The tip of a prosthetic thumb hinges on this piece.
- Two nylon ears hold it: holes 3.0 mm, outer seats 17.8 mm apart, each in a recess 6.4 mm across.
- Between them the tip turns about 24° on a bronze bush with a 3.0 mm bore, 14.1 mm long.
- It goes in from one side. An M2 x 4 screw with a 6 mm head, set with thread lock, closes the other side.
- Both ends must lie almost flush, and the piece must be held from turning with a 1.5 mm hex key while the screw is tightened.
- About 100 N across it, greased, exposed to damp.
- A clinic must be able to take it out.
- Yearly need: 200.

It has to come out again, so it is a headed pin closed by a screw and not a pressed or riveted one. The shank is 2.97 mm in diameter, which runs freely in the 3 mm bush, and 17.8 mm long. The screw therefore tightens against the pin and does not squeeze the ears.

The head is 6 mm across and only 0.6 mm thick, to stay low in its recess. That is too thin for a key, so the 1.5 mm hex socket goes 1.3 mm deep, on into the shank. The other end is tapped M2 to 4.8 mm for the 4 mm screw. This leaves under 0.5 mm of wall round the thread, so the screw is tightened gently, and the thread lock keeps it from working loose.

Type 420 stainless is turned, hardened and ground, for a hard smooth surface against the bronze that also stands damp. The 100 N load is small: on two ears 1.7 mm thick it presses the nylon with about 10 MPa.

The model, in build123d:

```python
"""Thumb pivot."""

from build123d import *

PIVOT = 3
FREE = 0.03
BOND = 0.04
HEAD_T = 0.6
PIVOT_THREAD = 4.8
PIVOT_DRILLED = 6
PIVOT_KEY = 1.5
KEY_DEPTH = 1.3
THUMB_W = 17.8
THUMB_HEAD = 6
BOTTOM = (Align.CENTER, Align.CENTER, Align.MIN)
TOP = (Align.CENTER, Align.CENTER, Align.MAX)
CUT = Mode.SUBTRACT


def bore(at, along, d, depth, tip=False, sink=0):
    """Drills the part being built: flat or with the drill's point, plain or countersunk to a diameter."""
    plane = Plane(origin=at, z_dir=along)
    add(Solid.make_cylinder(d / 2, depth, plane), mode=CUT)
    if tip:
        add(Solid.make_cone(d / 2, 0, 0.3 * d, plane.offset(depth)), mode=CUT)
    if sink:
        add(Solid.make_cone(sink / 2, 0, sink / 2, plane), mode=CUT)


def key_socket():
    with BuildSketch() as sketch:
        RegularPolygon((PIVOT_KEY + BOND) / 2, 6, major_radius=False)
    return sketch.face()


length = THUMB_W
head = THUMB_HEAD

with BuildPart() as pin:
    Cylinder((PIVOT - FREE) / 2, length, align=BOTTOM)
    chamfer(pin.edges().sort_by(Axis.Z)[-1], 0.3)
    Cylinder(head / 2, HEAD_T, align=TOP)
    bore((0, 0, length), (0, 0, -1), 2, PIVOT_THREAD)
    bore((0, 0, length), (0, 0, -1), 1.6, PIVOT_DRILLED, tip=True)
    with BuildSketch(Plane.XY.offset(-HEAD_T)):
        add(key_socket())
    extrude(amount=KEY_DEPTH, mode=CUT)
    bore((0, 0, -HEAD_T), (0, 0, 1), PIVOT_KEY, KEY_DEPTH + 0.6, tip=True)

result = pin.part
```
